Design the cap that presses a drone's arm tube into its saddle. Measure from the tube's axis, at the middle of the saddle: v across, w upward.

The tube is carbon, 13 mm outside. The saddle is 14 mm long, and its top face lies at w = -0.25. It has two M2.5 threads at v = ±9, and posts on both sides with their inner faces at v = ±12.7. A cover plate lies over everything at w = 8.5; neither cap nor screws may touch it, because the tube must be held when that plate is off.

The screws are M2.5 x 12 cap screws with heads of 4.5 x 2.5 mm, tightened to 0.25 N m, about 500 N each. A hard landing pries the tube upward with 520 N. 4,000 a year.

The two screws give 1,000 N, about twice the 520 N that pries at the tube, so it stays held. It is a small block with a half-round seat, milled from 6061-T6.

It starts at w = 0.25, which leaves a 0.5 mm gap to the saddle: the screws squeeze the tube, and the halves don't meet first. The top is at w = 8.3, 0.2 mm under the cover plate, and a width of 25 mm leaves 0.2 mm to each post.

The screw heads sink into counterbores of 5 x 2.7 mm and end 0.2 mm below the top. From there a 12 mm screw gets 6.15 mm of thread in the saddle. The clearance holes are 2.9 mm, with about 1 mm of metal between them and the seat.

That leaves a crown of 1.8 mm over the tube. It carries the bending between the screws, and should be tested at full screw torque.

The part in build123d (millimetres):

```python
"""Root cap."""

from build123d import *

M25_CLEAR = 2.9
TUBE_D = 13
ROOT_H = 8.5
SPLIT = 0.5  # gap between cap and saddle; it stays open, so that the screws squeeze the tube
ROOT_LENGTH = 14
ROOT_CAP_WIDTH = 25
ROOT_CAP_PLAY = 0.2
ROOT_SCREW_V, ROOT_BORE_D, ROOT_BORE_DEPTH = 9, 5, 2.7  # M2.5, close to the tube so that the crowns hardly bend
ROOT_CAP_H = ROOT_H - ROOT_CAP_PLAY
length = ROOT_LENGTH
width = ROOT_CAP_WIDTH
height = ROOT_CAP_H
screw_v = ROOT_SCREW_V
clear = M25_CLEAR
bore_d = ROOT_BORE_D
bore_depth = ROOT_BORE_DEPTH

with BuildPart() as cap:
    with BuildSketch(Plane.XY.offset(SPLIT / 2)):
        RectangleRounded(length, width, 0.5)
    extrude(amount=height - SPLIT / 2)
    Cylinder(TUBE_D / 2, 2 * length, rotation=(0, 90, 0), mode=Mode.SUBTRACT)
    with Locations((0, -screw_v, height), (0, screw_v, height)):
        CounterBoreHole(clear / 2, bore_d / 2, bore_depth)

result = cap.part
```
